- The dish under a ball of yarn on a hand winder: it shapes the ball's flat foot, holds a removable bobbin and turns with it.
- Datum: the top of the driving stem.
- Stem, on top of the head gear: 11.5 mm at its foot, 18.5 mm tall, tapering 0.6° a side; two opposite grooves 1 mm deep, 2.4 mm wide at the top and 2 mm at the foot. Midway between them, the gate's scar on the stem's top needs 0.4 mm of room.
- Axle through the stem: 5.5 mm. A 9 mm washer is fixed 2.3 mm above the datum and must leave slight end play.
- Bobbin: 39.8 mm tube with two opposite tabs at its foot, 8.5 mm wide, 2 mm high, reaching a radius of 22 mm; each has a crest 5 mm wide and ramps off at 30° on both sides of it. It goes in by hand with a 45° twist, and must click and stay.
- Below: the rim of a cup, 52 mm in radius, 6.5 mm under the datum, to be shielded from lint.
- Ball 100 mm across; 50 N pull, 20 N knock.
- 100,000 a year, no mould slides.

A 100 mm ball needs a wider dish, so the platter is 117 mm across. Its top falls 14 mm toward the brow in seven low steps, which shape the ball's foot. The skirt hangs 3 mm below the cup's rim, to keep lint out.

In the middle, a socket 40.6 mm wide and 10.5 mm deep takes the bobbin. The tabs drop through two slots and turn under ledges. The mould's core reaches up through windows to form these ledges, so no slide is needed. The slots stay open into the cup beside the bobbin, about 10 by 2.7 mm each, so some lint can still fall through, and the cup is not shielded as it must be. Each slot must get a floor, level with the socket's, and a wall round its outside; the windows must then start at the slot's edge and lie only under the ledges, which roof them. The mould's upper half forms the closed slots, still without a slide. Two posts stand 0.35 mm into the tabs' path. The bobbin's tube goes oval to pass them, and that is the click.

The socket's floor is 2 mm thick and rests on the stem, which leaves 0.3 mm under the washer. A hub 18 mm long below it carries two ridges for the grooves, and six ribs tie hub and socket together against knocks.

PP is light, and its thin walls mould well.

CAD program (CadQuery, mm):

```python
"""Platter. z points up, and z = 0 lies 21.5 mm above the datum, the stem's top."""

import cadquery as cq
from math import degrees, radians, tan

WALL = 2
DRAFT = 0.6
PLAY = 0.2
SLIP = 0.1
HUB_Z = -42
AXLE_TOP_D = 5.5
QUILL_D = 11.5
KEY_W = 2.4
SCAR_GAP = 0.4
PLATTER_R, PLATTER_Z, PLATTER_TOP = 58.5, -31, -9
STEPS, STEP_R, STEP_PITCH, STEP_H, BROW_Z = 7, 25.5, 4.55, 0.5, -23
SOCKET_R, SOCKET_Z = 20.3, -19.5
STAYS, STAY_T, STAY_H = 6, 1.3, 12  # ribs between the platter's hub and socket
SLOT_W, SLOT_R = 10, 22.6
TWIST = 45
LUG_R = 22
LUG_H = 2
LUG_PLAY = 0.25
CATCH_D = 3
CATCH_AT = 35
CATCH_BITE = 0.35
DRUM_Z = HUB_Z + WALL
SPIGOT_Z = DRUM_Z + 0.5  # the platter rests on the stem's top, and its hub ends clear of the gear
RINGS = [STEP_R + k * STEP_PITCH for k in range(STEPS)]
BROW_R = RINGS[-1]


def turned(*profile):
    """A solid of revolution about z, through (r, z)."""
    return cq.Workplane("XZ").polyline(profile).close().revolve(360, (0, 0, 0), (0, 1, 0))


def post(d, z0, z1, taper=0):
    """A round post from z0 to z1, d across at z0; it narrows by taper degrees."""
    return turned((0, z0), (d / 2, z0), (d / 2 - abs(z1 - z0) * tan(radians(taper)), z1), (0, z1))


def quill(grow):
    """The head gear's stem, with two grooves for the platter's ridges; grown, the socket for it."""
    grooves = (
        cq.Workplane(origin=(0, 0, SOCKET_Z))
        .pushPoints([(QUILL_D / 2, 0), (-QUILL_D / 2, 0)])
        .rect(KEY_W - 2 * grow, KEY_W - 2 * grow)
        .extrude(DRUM_Z - SOCKET_Z, taper=DRAFT)
    )
    return post(QUILL_D + 2 * grow, DRUM_Z, SOCKET_Z - WALL, DRAFT).cut(grooves)


def bayonet():
    """The platter's two entry slots, and the windows under its ledges."""
    half = degrees(SLOT_W / 2 / SOCKET_R)
    window = (
        cq.Workplane("XZ")
        .moveTo(SOCKET_R - 1, SOCKET_Z + LUG_H + LUG_PLAY - 6)
        .rect(SLOT_R - SOCKET_R + 1, 6, centered=False)
        .revolve(TWIST + half - 1.5, (0, 0, 0), (0, 1, 0))
    )
    slot = (
        cq.Workplane(origin=(0, 0, SOCKET_Z - 4))
        .moveTo(SOCKET_R - 2, -SLOT_W / 2)
        .rect(SLOT_R - SOCKET_R + 2, SLOT_W, centered=False)
        .extrude(PLATTER_TOP - SOCKET_Z + 5, taper=DRAFT)
    )
    part = window.union(slot)
    return part.union(part.rotate((0, 0, 0), (0, 0, 1), 180))


def dome(r):
    """The height of the platter's top at radius r."""
    share = (r - STEP_R + STEP_PITCH) / STEPS / STEP_PITCH
    return PLATTER_TOP + (BROW_Z - PLATTER_TOP) * share * (0.7 + 0.3 * share)


def rim_middle(rim, brow):
    """The middle of the arc that rises from the rim along (-0.03, 1) to the brow."""
    start = cq.Vector(*rim)
    chord = cq.Vector(*brow) - start
    rise = cq.Vector(-0.03, 1).normalized()
    along = chord.normalized()
    middle = start + (rise + along) * (chord.Length / (2 * (1 + rise.dot(along))))
    return middle.x, middle.y


neck = SOCKET_R + WALL
rim, brow = (PLATTER_R, PLATTER_Z), (BROW_R, BROW_Z)
inner_rim, inner_brow = (PLATTER_R - WALL, PLATTER_Z), (BROW_R - 1, BROW_Z - 1.7)
platter = (
    cq.Workplane("XZ")
    .polyline([
        (0, SOCKET_Z), (SOCKET_R, SOCKET_Z), (SOCKET_R + 0.1, PLATTER_TOP), (neck, PLATTER_TOP), (neck + 0.2, PLATTER_TOP - STEP_H),
        *[p for r in RINGS for p in ((r - 0.2, dome(r) + STEP_H), (r, dome(r)))],
    ])
    .threePointArc(rim_middle(rim, brow), rim)
    .lineTo(*inner_rim)
    .threePointArc(rim_middle(inner_rim, inner_brow), inner_brow)
    .threePointArc((RINGS[3], dome(RINGS[3]) - WALL), (neck + 0.1, dome(neck) - WALL))
    .lineTo(neck, SOCKET_Z - WALL)
    .lineTo(0, SOCKET_Z - WALL)
    .close()
    .revolve(360, (0, 0, 0), (0, 1, 0))
)
platter = platter.union(post(QUILL_D + 2 * WALL, SOCKET_Z - WALL, SPIGOT_Z, DRAFT))  # hub with two ridges

stays = (
    cq.Workplane(origin=(0, 0, SOCKET_Z - WALL))
    .polarArray(SOCKET_R / 2 + 1, 30, 360, STAYS)
    .rect(SOCKET_R - 2, STAY_T)
    .extrude(-STAY_H, taper=DRAFT)
    .intersect(turned((0, SOCKET_Z - WALL), (SOCKET_R - 1.5, SOCKET_Z - WALL), (QUILL_D / 2 + 1, SOCKET_Z - WALL - STAY_H), (0, SOCKET_Z - WALL - STAY_H)))
)
platter = platter.union(stays).cut(quill(SLIP))

# clears the gate's scar on the gear's stem
platter = platter.cut(cq.Workplane(origin=(0, 0, SOCKET_Z - WALL)).box(KEY_W, QUILL_D - 1, 2 * SCAR_GAP))
platter = platter.cut(post(AXLE_TOP_D + 2 * PLAY, DRUM_Z, SOCKET_Z))
platter = platter.cut(bayonet())  # windows

# the bobbin goes oval to click past these posts
catch = post(CATCH_D, SOCKET_Z, dome(neck) - WALL / 2, -DRAFT).val()
catches = (
    cq.Workplane()
    .polarArray(LUG_R - CATCH_BITE + CATCH_D / 2, CATCH_AT, 360, 2)
    .eachpoint(lambda loc: catch.moved(loc))
)
platter = platter.union(catches)

result = platter
```
